This is the upper, load-bearing part of the tail boom of a 22 g indoor toy helicopter, which will be dropped and picked up by its tail; allow 2.2 N sideways or down at x 90, ten times the toy's weight. Measured from the mast (x aft, z up from the floor), its root sits in a cabin slot from x 12.8 to 18.4, about 6.5 mm wide and from z 30.5 to 40.4, with a 2.9 mm boss across it at x 16, z 35.4 and a 1.2 mm peg from each side at x 14.2, z 38.2. A cover closes it from below along z 31.85 up to x 32.8 and z 34 from x 35.2, with 1.12 mm sockets at x 23, 39, 60 and 80, and a free-turning propeller stands at x 85.7, z 41.9, on a pin with a 1.4 mm shank 7.2 mm long, whose end is staked to a 2.2 mm head inside the boom. We need 300,000 a year.

A tail that gets dropped should bend and come back, so I choose polypropylene, injection moulded as a channel open at the bottom. Its wall is 0.75 mm. The cover is welded at four pegs only, not along its seam, so it bends with the boom but doesn't make a closed box of it. 2.2 N at x 90 gives 2.2 x 71.6 = 158 N mm at the slot's end: about 5 MPa there sideways and, counting the boom alone, 158 / 20.5 = 8 MPa down. The worst place is near x 60, where the open channel is only 3.6 mm deep: 2.2 x 30 = 66 N mm on a section modulus of 3.9 mm³ gives about 17 MPa. Polypropylene yields at about 30 MPa, so the tail still comes back.

The root is solid down to z 33.2 as far as x 18.2, because the slot's sides are clamped on it. Its hole is 0.06 mm tight on the boss, so it doesn't rattle.

Four 1.2 mm pegs reach down into the cover's sockets with 0.08 mm of interference, ready for ultrasonic welding. The boom tapers from 6.6 mm wide at the root to 4.4 mm at the tip to save mass far from the mast. A post carries the propeller, with a 1.55 mm hole and a 3 mm wide bridge below for the pin's end to hold on.

The model, in CadQuery:

```python
"""Boom."""

import math
import cadquery as cq

draft, bore_draft = 1.0, 0.6  # degrees
gap = 0.05  # by which the hollow's cut overruns the root's front face
tight = 0.04  # interference of the slot's two side pegs in their holes, on the diameter
run = 0.15  # play of the propeller pin's shank in its hole, on the diameter
free = 0.1  # by which the cuts for the boss and the side pegs start outside the boom
lead_in, small_lead_in = 0.3, 0.2
axis_z = 27
boom_screw = (16, 35.4)
boom_boss_d = 2.9
boom_wall = 0.75
boom_rows = [(12.8, 3.3, 30.5, 40.4, 1.3), (90, 2.2, 31.3, 35.8, 0.8)]  # x, half width, bottom, top, chamfer
boom_seam_z, boom_seam, boom_end = 34, [(32.8, 31.85), (35.2, 34)], 0.5
boom_pegs, boom_peg_d, peg_root_d = (23, 39, 60, 80), 1.2, 2.2  # welded into the cover by ultrasound
boom_side_draft = 1.5
boom_block_end = 18.2
boom_block_foot = 33.2
boom_tight = 0.06
cheek_peg, cheek_peg_d, cheek_peg_y = (14.2, 38.2), 1.2, 1.7
tail_x, tail_post, tail_neck = 85.7, (3.6, 41), (3, 41.9)  # diameter, top
tail_shank_d = 1.4
tail_shank = 7.2


def lean(length, angle=draft):
    return length * math.tan(math.radians(angle))


def boom_row(x):
    root, tip = boom_rows
    return [a + (b - a) * (x - root[0]) / (tip[0] - root[0]) for a, b in zip(root, tip)]


UP = (0, 0, 1)
DOWN = (0, 0, -1)
RIGHT = (0, 1, 0)
FAR = 30  # a cut that goes right through


def both_sides(points):
    return [*points, *[(-y, z) for y, z in reversed(points)]]


def cone(foot, d, length, way, taper=draft):
    """A drafted pin that stands on its foot with diameter d and narrows along way."""
    solid = cq.Solid.makeCone(d / 2, d / 2 - lean(length, taper), length, cq.Vector(*foot), cq.Vector(*way))
    return cq.Workplane(obj=solid)


def boom_section(row, inset, x, floor=True):
    _, y, low, top, corner = row
    y, low, top, corner = y - inset, low + inset, top - inset, corner - (2 - math.sqrt(2)) * inset
    shoulder = y - lean(top - corner - boom_seam_z, boom_side_draft)
    bottom = [(y - corner, low), (y, low + corner)] if floor else [(y, axis_z)]
    outline = both_sides([*bottom, (y, boom_seam_z), (shoulder, top - corner), (shoulder - corner, top)])
    return cq.Wire.makePolygon([cq.Vector(x, v, w) for v, w in outline], close=True)


def boom_form():
    root, tip = boom_rows
    sections = [
        boom_section(root, 0, root[0]),
        boom_section(tip, 0, tip[0]),
        boom_section(tip, boom_end, tip[0] + boom_end),
    ]
    return cq.Workplane(obj=cq.Solid.makeLoft(sections, True))


def boom_room(floor):
    root, tip = boom_rows
    sections = [
        boom_section(root, boom_wall, root[0] - gap, floor),
        boom_section(tip, boom_wall, tip[0] - boom_wall + boom_end, floor),
    ]
    return cq.Workplane(obj=cq.Solid.makeLoft(sections, True))


def under_seam():
    (x0, z0), (x1, z1) = boom_seam
    outline = [(0, z0), (x0, z0), (x1, z1), (2 * tail_x, z1), (2 * tail_x, 0), (0, 0)]
    return cq.Workplane("XZ").polyline(outline).close().extrude(FAR, both=True)


def boom_floor(x):
    return boom_row(x)[2] + boom_wall


def boom_holes():
    """For the boss, for the left cheek's peg and for the right one's."""
    half_width = boom_rows[0][1]
    start = half_width + free
    boss = cone((boom_screw[0], -start, boom_screw[1]), boom_boss_d - boom_tight, start + half_width, RIGHT, bore_draft)
    peg_length = start - (cheek_peg_y - lead_in)
    peg = cone((cheek_peg[0], -start, cheek_peg[1]), cheek_peg_d - tight, peg_length, RIGHT, 2 * draft)
    return [boss, peg, peg.mirror("XZ")]


def make_boom():
    top, post_foot = boom_rows[0][3], boom_rows[1][3] - boom_wall / 2

    hollow = boom_room(floor=False)
    for x in boom_pegs:
        hollow = hollow.cut(cone((x, 0, top), peg_root_d, top - boom_seam_z, DOWN))
    block_foot_end = boom_block_end - lean(top - boom_block_foot, bore_draft)
    block = (
        cq.Workplane("XZ")
        .polyline([(0, top), (boom_block_end, top), (block_foot_end, boom_block_foot), (0, boom_block_foot)])
        .close()
        .extrude(FAR, both=True)
    )
    bridge = (
        cq.Workplane("XY", origin=(tail_x, 0, tail_neck[1] - tail_shank))
        .rect(tail_neck[0], 2 * FAR)
        .extrude(tail_shank)
    )
    hollow = hollow.cut(block).cut(bridge)

    part = boom_form().cut(hollow).cut(under_seam())
    for x in boom_pegs:
        peg = (
            cq.Workplane("XY", origin=(x, 0, boom_seam_z))
            .circle(boom_peg_d / 2)
            .extrude(-(boom_seam_z - boom_floor(x) - lead_in))
            .faces("<Z")
            .edges()
            .chamfer(small_lead_in)
        )
        part = part.union(peg)

    post = cone((tail_x, 0, post_foot), tail_post[0], tail_post[1] - post_foot, UP, bore_draft)
    neck = (
        cq.Workplane("XY", origin=(tail_x, 0, tail_post[1]))
        .circle(tail_neck[0] / 2)
        .extrude(tail_neck[1] - tail_post[1])
    )
    shank_hole = (
        cq.Workplane("XY", origin=(tail_x, 0, boom_seam_z))
        .circle((tail_shank_d + run) / 2)
        .extrude(FAR)
    )
    part = part.union(post).union(neck).cut(shank_hole)
    for hole in boom_holes():
        part = part.cut(hole)
    return part


result = make_boom()
```
